Return oil from two hoses has to be gathered and passed to one pipe that leads to the filters. Design the body of this header for a hydraulic carrier; 12 a year.

Measure along it from the cap that closes its first end. The hoses come from below, at 57 and 118 mm, on weld-on bosses of 30 mm diameter with 16 mm spigots, 4 mm long. The pipe, 33.7 mm outside and 27.3 mm inside, is welded to one side at 98 mm. On the opposite side a square post from 108 to 148 mm carries the header by a weld. A second cap, 4 mm thick, closes the far end and mustn't pass the post.

A frame tube crosses 36 mm above the header's axis. The flow is 54 L/min at about 0.2 bar. The inside must stay clean.

Bosses, pipe and post all want flat faces, so I use rectangular tube, 40 x 60 x 3 mm in S235, standing on its narrow side. The underside then has 32 mm of flat for the 30 mm bosses. The tall side takes the 33.7 mm pipe with room for a weld all round. The top stays 6 mm below the frame tube.

The length is 144 mm, which with its cap ends flush with the post at 148.

Two 16 mm holes in the underside locate the bosses by their spigots. The side hole is 25 mm, just inside the pipe's bore, so the pipe stands on solid wall. At 54 L/min the oil passes it at 1.8 m/s.

Pressure is no load for this wall. Paint goes on the outside only, since flakes would end up in the filters.

CAD program (FreeCAD, mm):

```python
"""Filter header. z runs along it from the first cap, y points up, and the pipe's side is -x."""

import FreeCAD as App
import Part
from FreeCAD import Vector

RAIL = 40
POST = 60
WALL = 3
PIPE_X = 98
HEADER_HOLE = 16
FILTER_HEADER_X, FILTER_HEADER_PORTS = (0, 144), (57, 118)  # gathers the oil for the filters


def rounded_bar(w, h, r, length):
    bar = Part.makeBox(w, h, length, Vector(-w / 2, -h / 2, 0))
    corners = [e for e in bar.Edges if e.BoundBox.ZLength > length / 2]
    return bar.makeFillet(r, corners)


start, end = FILTER_HEADER_X
length = end - start
r = WALL + 1

outside = rounded_bar(RAIL, POST, r, length)
inside = rounded_bar(RAIL - 2 * WALL, POST - 2 * WALL, r - WALL, length)
piece = outside.cut(inside)

# each hole goes through one wall and ends in the hollow
holes = [
    Part.makeCylinder(HEADER_HOLE / 2, POST / 2, Vector(0, -POST / 2, x - start), Vector(0, 1, 0))
    for x in FILTER_HEADER_PORTS
]
holes.append(Part.makeCylinder(25 / 2, RAIL / 2, Vector(-RAIL / 2, 0, PIPE_X - start), Vector(1, 0, 0)))
for hole in holes:
    piece = piece.cut(hole)

result = piece
Part.show(result)
```
